- Holds five cables, 3 to 7 mm thick, inside a hoist that turns 90° either way under a fixed deck.
- The cables may twist 180° a metre at most. About 400 mm of free length already lies above the hoist plate's underside.
- Datum: the turning axis and the plate's underside. M4 threads in the plate at x −24 and −4, y −50 mm.
- The bundle hangs at x −14, y 0, in a rubber grommet made for a 24 mm hole in 2 mm sheet; its rim is 29 mm across.
- A turning shaft reaches to x −37 on one side, and a motor begins at x 9 on the other.
- Load: cable weight and light twisting.
- 200 a year, for a cleanroom.

Ninety degrees at 180° a metre asks for 500 mm of free cable, so the grip must be about 100 mm below the plate. The bracket drops 103 mm.

One strip of 2 mm 5052 sheet, cut by laser and folded twice, does this: a foot under the plate, an upright, and a tongue with the 24 mm hole. The grommet sets the sheet's thickness.

The strip is 36 mm wide, from x −32 to 4. That leaves 5 mm to the shaft and 5 mm to the motor, and 6 mm of metal on each side of the hole. The upright stands at y −34, which keeps it clear of the grommet's rim. The foot's two 4.5 mm holes take M4 screws from below.

The part in CadQuery (millimetres):

```python
"""Loom bracket. Grips the turn's cables low in the hoist. From here to the deck's clamps 500 lie free, and twist 180 degrees a metre at most.

The origin lies on the turning axis, 793 below the hoist plate's underside; z points up.
"""

import cadquery as cq

CLEAR = {3: 3.4, 4: 4.5, 5: 5.5, 6: 6.6, 8: 9, 12: 13.5}
PANEL_T = 2
LOOM_X = -14
LOOM_H = 690
LOOM_HOLE = 24
LOOM_SCREWS = [(-24, -50), (-4, -50)]
HOIST_PLATE_H = 793

INNER_R = PANEL_T
OUTER_R = 2 * PANEL_T

bracket = (
    cq.Workplane("YZ", origin=(LOOM_X - 18, 0, 0))
    .moveTo(20, LOOM_H)
    .lineTo(-34 + INNER_R, LOOM_H)
    .tangentArcPoint((-INNER_R, INNER_R))
    .lineTo(-34, HOIST_PLATE_H - OUTER_R)
    .tangentArcPoint((-OUTER_R, OUTER_R))
    .lineTo(-60, HOIST_PLATE_H)
    .lineTo(-60, HOIST_PLATE_H - PANEL_T)
    .lineTo(-34 - OUTER_R, HOIST_PLATE_H - PANEL_T)
    .tangentArcPoint((INNER_R, -INNER_R))
    .lineTo(-34 - PANEL_T, LOOM_H + INNER_R)
    .tangentArcPoint((OUTER_R, -OUTER_R))
    .lineTo(20, LOOM_H - PANEL_T)
    .close()
    .extrude(36)
)

bracket = (
    bracket.copyWorkplane(cq.Workplane("XY", origin=(0, 0, HOIST_PLATE_H)))
    .pushPoints([(LOOM_X, 0)])
    .hole(LOOM_HOLE)
    .copyWorkplane(cq.Workplane("XY", origin=(0, 0, HOIST_PLATE_H)))
    .pushPoints(LOOM_SCREWS)
    .hole(CLEAR[4])
)

result = bracket
```
